A camera looks up at parts held on a nozzle as they pass over. It needs a stand on the machine's steel deck.

Datum: the optical axis, at deck level. The ring light, 90 mm in diameter and 190 g, sits on a face 120 mm up. The camera, 160 g, hangs under the same face by a 30 × 49 mm flange and reaches 82 mm down. Its 30 mm barrel stands 3 mm proud of the flange, into the stand. Two M3 screws, 20 mm either side of the axis along the flange's long side, pass through the camera's flange into the light. The deck has two M5 threads 50 mm to one side of the axis, 36 mm apart. The stand does not move, and the camera is calibrated in place. 240 a year.

Only 350 g has to be held, and calibration removes any constant error, so a bent strip is enough: 3 mm DC01, 60 mm wide, laser-cut, folded twice into a Z and powder coated.

The foot points away from the camera, which leaves the M5 screws open to a key from above. The upright stands 30 mm from the axis and clears the hanging camera by about 15 mm. The top flange has a 31 mm hole for the barrel and two 3.4 mm holes, so one pair of screws clamps camera and light against opposite faces.

The overhung weight puts 3.4 N × 30 mm on the upright and tilts it by about 0.02°. That stays constant and calibrates out. Sway while the machine's arms accelerate is still to be tested.

The model, in build123d:

```python
"""Camera stand. The optical axis is x = y = 0; z is counted from the floor, so the deck's top is at z = 680."""

from build123d import *

UP = (0, 0, 1)
DOWN = (0, 0, -1)
RIGHT = (1, 0, 0)
BACK = (0, 1, 0)


def span(middle, size):
    return middle - size / 2, middle + size / 2


CLEAR = {3: 3.4, 4: 4.5, 5: 5.5, 6: 6.6, 8: 9, 12: 13.5}
DECK_Z = 680
CAMERA_HOLES = 40
UP_CAMERA, CAMERA_STAND = (-220, -290, 800), (60, 30, 3)
CAMERA_STAND_SCREWS = [(-2 * CAMERA_STAND[1] + 10, y, DECK_Z) for y in span(0, 36)]


def facing(point, way):
    """A place at the point whose z axis points that way; x stays x where it can."""
    return Location(Plane(origin=point, x_dir=BACK if abs(way[0]) > 0.9 else RIGHT, z_dir=way))


def across(way, at=0):
    """The sketch plane square to "x" (y, z), "y" (x, z) or "z" (x, y), with the way in which it is extruded."""
    return {"x": (Plane.YZ.offset(at), RIGHT), "y": (Plane.XZ.offset(-at), BACK), "z": (Plane.XY.offset(at), UP)}[way]


def outline(corners):
    """A sketch through corners (u, v) or (u, v, radius)."""
    with BuildSketch(mode=Mode.PRIVATE) as sketch:
        with BuildLine():
            Polyline(*[c[:2] for c in corners], close=True)
        make_face()
        for u, v, radius in [c for c in corners if len(c) > 2 and c[2]]:
            fillet(sketch.vertices().sort_by_distance((u, v, 0))[0], radius)
    return sketch.sketch


def folded(path, thickness):
    """The section of a sheet whose one face follows the path, the metal to its left. A third number is that bend's inner radius."""
    ways = [(Vector(b[:2]) - Vector(a[:2])).normalized() for a, b in zip(path, path[1:])]
    near, far = [], []
    for corner, before, after in zip(path, [ways[0], *ways], [*ways, ways[-1]]):
        turn, inner = before.cross(after).Z, corner[2] if len(corner) > 2 else thickness
        mitre = (before + after) * (thickness / (1 + before.dot(after)))
        radii = (0, 0) if abs(turn) < 1e-6 else (inner + thickness, inner) if turn > 0 else (inner, inner + thickness)
        near.append((*corner[:2], radii[0]))
        far.append((corner[0] - mitre.Y, corner[1] + mitre.X, radii[1]))
    return near + far[::-1]


def prism(axis, limits, corners, mode=Mode.ADD):
    """Extrudes an outline along "x", "y" or "z" between two limits."""
    plane, way = across(axis, min(limits))
    extrude(plane * outline(corners), amount=abs(limits[1] - limits[0]), dir=way, mode=mode)


def drill(points, way, d, depth):
    """Holes into the face that looks that way."""
    with Locations(*[facing(p, way) for p in points]):
        Cylinder(d / 2, depth, align=(Align.CENTER, Align.CENTER, Align.MAX), mode=Mode.SUBTRACT)


def camera_holes(z=0):
    return [(0, y, z) for y in span(0, CAMERA_HOLES)]


(wide, reach, thick), top = CAMERA_STAND, UP_CAMERA[2]
with BuildPart() as bracket:
    prism("y", span(0, wide), folded([(-2 * reach, DECK_Z), (-reach, DECK_Z), (-reach, top - thick), (reach, top - thick)], thick))
    drill(CAMERA_STAND_SCREWS, DOWN, CLEAR[5], thick)
    drill([(0, 0, top)], UP, 31, thick)
    drill(camera_holes(top), UP, CLEAR[3], thick)

result = bracket.part
```
